- Purpose: hold a worm gearmotor that drives a sliding door, and stop its housing from turning.
- Datum: the motor's output axis where it leaves the gearbox face. x points away from the gearbox, y along its length, z up.
- Gearbox face: y −18 to 40, z ±20, with M4 threads at y −13 and 35, z ±15. A collar 13.6 mm across stands 1 mm proud round the axis.
- A steel floor lies 25 mm below the axis, with M3 threads at x 18, y −12 and 34, reached from above.
- An 8 mm shaft passes through the motor; its own bearings locate it.
- Load: 0.8 N m at the drive's limit, and a motor of 0.43 kg.
- Dry, enclosed space.
- 6,000 a year.

The gearbox face is upright and the floor is level, so the simplest bracket is an angle with one bend. The foot points away from the gearbox, which leaves its two screws open to a driver from above.

The load is small: 0.8 N m over screws 46 mm apart is 17 N each. Galvanised sheet of 2 mm carries that easily and needs no paint in a dry space. The upright is 62 mm wide, 2 mm more than the gearbox at each end.

The shaft has its own bearings, so the bracket must not force the motor out of line. The foot holes are 3.8 mm for M3 screws, and the motor can settle on the shaft before they are tightened, but only sideways: the floor sets the foot's height. So the four gearbox screws stay loose too until the shaft is in; their holes and the collar's leave the motor 0.2 mm up or down. A 14 mm hole clears the collar. The four gearbox holes are 4.5 mm.

Laser cutting needs no tool of its own, and tumbling breaks the edges.

The model, in build123d:

```python
"""Motor bracket."""

import math
from build123d import *

RIGHT = (1, 0, 0)
AFT = (0, 1, 0)
UP = (0, 0, 1)
CUT = Mode.SUBTRACT
BAND_Z = 276
SHAFT_Z = 304
GEARBOX_HOLES = [(y, z) for y in (-13, 35) for z in (-15, 15)]
MOTOR_FEET = [(18, -12), (18, 34)]
PLATE_T = 2
FLOOR_T = 3
FLOOR_Z = BAND_Z + FLOOR_T
CLEAR = {3: 3.4, 4: 4.5, 5: 5.5, 6: 6.6, 8: 9}  # ISO 273 medium
LOOSE_M3 = 3.8  # with room for the sheet metal's tolerance


def slope(degrees):
    return math.tan(math.radians(degrees))


def level(points, z):
    return [(x, y, z) for x, y in points]


def facing(at, way, x_dir=None):
    """A place whose z axis points that way."""
    return Plane(at, x_dir=x_dir or (AFT if way[0] else RIGHT), z_dir=way).location


def rods(points, way, d, length, mode=Mode.ADD, draft=0):
    """Round bars from these points; with draft they grow along the way."""
    with Locations(*[facing(p, way) for p in points]):
        if draft:
            Cone(d / 2, d / 2 + length * slope(draft), length, align=(None, None, Align.MIN), mode=mode)
        else:
            Cylinder(d / 2, length, align=(None, None, Align.MIN), mode=mode)


def holes(points, way, d, depth, draft=0):
    rods(points, way, d, depth, CUT, draft)


def folded(points, t):
    """The section of a strip bent along this middle line, with an inside radius of one thickness."""
    with BuildSketch() as section:
        with BuildLine():
            FilletPolyline(*points, radius=1.5 * t)
        trace(line_width=t)
    return section.sketch


x, z = PLATE_T / 2, FLOOR_Z - SHAFT_Z + PLATE_T / 2
with BuildPart() as bracket:
    extrude(Plane.XZ.offset(-11) * folded([(x, 22), (x, z), (26, z)], PLATE_T), amount=31, both=True)
    holes([(0, y, v) for y, v in GEARBOX_HOLES], RIGHT, CLEAR[4], PLATE_T)
    holes([(0, 0, 0)], RIGHT, 14, PLATE_T)
    holes(level(MOTOR_FEET, z - PLATE_T / 2), UP, LOOSE_M3, PLATE_T)

result = bracket.part
```
